Each end of our warehouse carrier has a soft rubber bumper, and this part keeps it on the steel wall. A damaged rubber must pull off and a new one push on without taking the mounting down.

The rubber is a constant profile, 34 mm high and 414 mm long, with a flat back against the wall. A solid rubber cap, 3 mm thick, is glued over each end and makes the bumper 420 mm long. A hollow that has to fold in a collision begins 8 mm out from the wall, so the rubber needs some thickness in front of whatever you put there.

From the bumper's middle, the wall has M3 threads every 60 mm out to 180 mm on both sides. A switch cable leaves through a 6 mm hole at 195 mm on one side.

A touch at 0.15 m/s presses with about 150 N, and scraping along a rack tugs the rubber sideways. The quantity is 600 a year.

A tee-shaped rail suits a constant rubber profile: the rubber's lips snap behind its head along the whole length, and no screw passes through the rubber. I have it extruded in 6063 and saw it to 414 mm, since one simple die gives the section without milling. The tee alone would let the rubber slide lengthways, so it is the glued caps, bearing on the rail's ends, that hold it against a sideways tug.

The neck is 12 mm wide and 2.5 mm deep, and the head is 20 mm wide and 3 mm thick. Each lip therefore has 4 mm to hold on to. The whole rail is 5.5 mm high, which leaves 2.5 mm of rubber before the hollow.

Seven M3 screws hold it at the wall's threads. They are countersunk, so nothing stands up under the rubber. A plain 6 mm hole at 195 mm lets the switch cable through.

The part in build123d (millimetres):

```python
"""Bumper rail."""

from build123d import *

UP = (0, 0, 1)
CLEAR = {3: 3.4, 4: 4.5, 5: 5.5, 6: 6.6, 8: 9}  # clearance holes to ISO 273
SINK = {3: 6.8, 4: 9, 5: 11.2, 6: 13.5, 8: 18}  # countersinks for ISO 10642
BUMPER_L = 420
BUMPER_CAP_T = 3
RUBBER_L = BUMPER_L - 2 * BUMPER_CAP_T
TEE_NECK, TEE_HEAD, TEE_STEP, TEE_H = 12, 20, 2.5, 5.5
BUMPER_SCREWS, BUMPER_LEAD_U, BUMPER_LEAD_D = [60 * k for k in range(-3, 4)], 195, 6


def seat(point, way=UP, across=None):
    """The place at point whose z axis is way, and whose x axis is across."""
    return Plane(origin=point, z_dir=way, x_dir=across or ((0, way[0], 0) if way[0] else (1, 0, 0))).location


TEE_SECTION = [(0, -TEE_NECK / 2), (TEE_STEP, -TEE_NECK / 2), (TEE_STEP, -TEE_HEAD / 2), (TEE_H, -TEE_HEAD / 2),
               (TEE_H, TEE_HEAD / 2), (TEE_STEP, TEE_HEAD / 2), (TEE_STEP, TEE_NECK / 2), (0, TEE_NECK / 2)]

with BuildPart() as rail:
    with BuildSketch():
        Polygon(*TEE_SECTION, align=None)
    extrude(amount=RUBBER_L / 2, both=True)
    with Locations(*[seat((TEE_H, 0, u), (1, 0, 0)) for u in BUMPER_SCREWS]):
        CounterSinkHole(CLEAR[3] / 2, SINK[3] / 2, counter_sink_angle=90)
    with Locations(seat((TEE_H, 0, -BUMPER_LEAD_U), (1, 0, 0))):
        Hole(BUMPER_LEAD_D / 2)

result = rail.part
```
